- A short tube that joins a valve body to a metal gasket face seal; 8,000 a year, two per valve.
- Datum: the face where it is welded to the body; distances run outward.
- Body stub: 15.2 outside, 10.2 bore, with a 12.7 recess 0.5 deep.
- Gasket: 19.8 × 11.2 × 0.7, sealed by a rounded bead on a 14.5 circle.
- Captive nut: 22.4 long, back bore 15.5, inside 20.4. It pulls on a shoulder 5 mm behind the bead's crest.
- For a gasket change the nut slides back until its rear is 1.95 inboard of the datum. The bead must then stand at least 2.5 clear of its mouth.
- Clean gas, vacuum to 34.4 bar: 570 N on the bead circle.

With the nut slid back, its mouth is 22.4 - 1.95 = 20.45 mm from the weld face. I put the bead's crest at 23.5 mm, so it stands 3 mm clear.

The tube repeats the stub's 15.2 and 10.2 mm. Equal 2.5 mm walls heat evenly in the butt weld and leave no step in the bore. A 12.65 × 0.5 mm spigot centres the joint and melts into the seam.

The 18.8 mm head gives the nut a shoulder of 89 mm² over its 15.5 mm bore and stays 0.8 mm clear inside it. The head cannot pass that bore, so the nut goes on before welding.

It is turned from 316L bar and the bore is reamed. The bead, 1.8 mm wide and 0.4 mm high, is cut last so that later work cannot mark it.

CAD program (CadQuery, mm):

```python
"""Gland."""

import cadquery as cq

PLAY, EDGE = 0.05, 0.3
STUB_X = 16.5
SPIGOT_D, SPIGOT_L = 12.7, 0.5  # centres the gland in the stub, and melts into the weld
BEAD_X, BEAD_CIRCLE, BEAD_H, BEAD_W = 40, 14.5, 0.4, 1.8
GLAND_BORE, HEAD_D, HEAD_L = 10.2, 18.8, 5
GLAND_D, GLAND_L = 15.2, BEAD_X - STUB_X


def half_section(*points):
    """The section to revolve about Z, from (diameter, height) corners."""
    return cq.Workplane("XZ").polyline([(d / 2, z) for d, z in points]).close()


face, shoulder, spigot = GLAND_L - BEAD_H, GLAND_L - HEAD_L, SPIGOT_D - PLAY
gland = (
    half_section((GLAND_BORE, -SPIGOT_L), (spigot, -SPIGOT_L), (spigot, 0), (GLAND_D, 0), (GLAND_D, shoulder),
                 (HEAD_D, shoulder), (HEAD_D, face), (GLAND_BORE, face))
    .revolve(360, (0, 0, 0), (0, 1, 0))
    .faces(">Z").edges(cq.selectors.RadiusNthSelector(-1)).chamfer(EDGE)
)

# sealing bead
bead = (
    cq.Workplane("XZ")
    .moveTo((BEAD_CIRCLE - BEAD_W) / 2, face)
    .threePointArc((BEAD_CIRCLE / 2, GLAND_L), ((BEAD_CIRCLE + BEAD_W) / 2, face))
    .close()
    .revolve(360, (0, 0, 0), (0, 1, 0))
)

result = gland.union(bead)
```
